- Covers the uppermost of four stacked electronics trays in a satellite and passes the clamping force of the stack's rods into the tray's corners.
- Tray: 200 × 140 mm outside with 6 mm corner radii. Its opening is up to 184 × 130 mm, with solid corners.
- Four M5 rods at x = ±91 and y = ±61 mm from the centre end 12 mm above the tray's rim. Each takes a lock nut 6.2 mm high.
- 10 g at launch.
- 12 a year.

The outline follows the tray, which leaves material and thickness to choose. A flat plate of 6061-T6, cut by laser and anodised, needs no further work.

The rods set the upper limit: 12 mm less a 6.2 mm nut leaves 5.8 mm. At 4 mm the rod stands 1.8 mm proud of the nut, so its locking ring is fully engaged. The four 5.5 mm holes lie over the tray's solid corners, so the nuts don't bend the plate.

Its own weight asks for much less. The lid is 0.3 kg, and at 10 g a strip across the 130 mm opening sees under 1 MPa. A thinner sheet would save mass if that became short.

The model, in FreeCAD:

```python
"""Tray lid."""

import FreeCAD as App
import Part
from FreeCAD import Vector

CLEAR = {2: 2.4, 3: 3.4, 4: 4.5, 5: 5.5, 6: 6.6}
TRAY = (200, 140, 50)
TRAY_RODS = (182, 122)
LID_T = 4


def grid(x, y):
    return [(i * x / 2, j * y / 2) for i in (-1, 1) for j in (-1, 1)]


def make_tray_lid():
    x, y = TRAY[:2]
    lid = Part.makeBox(x, y, LID_T, Vector(-x / 2, -y / 2, 0))
    corners = [e for e in lid.Edges if abs(e.CenterOfMass.z - LID_T / 2) < 1e-6]
    lid = lid.makeFillet(6, corners)
    rods = [Part.makeCylinder(CLEAR[5] / 2, LID_T + 2, Vector(px, py, -1)) for px, py in grid(*TRAY_RODS)]
    return lid.cut(rods)


result = make_tray_lid()
Part.show(result)
```
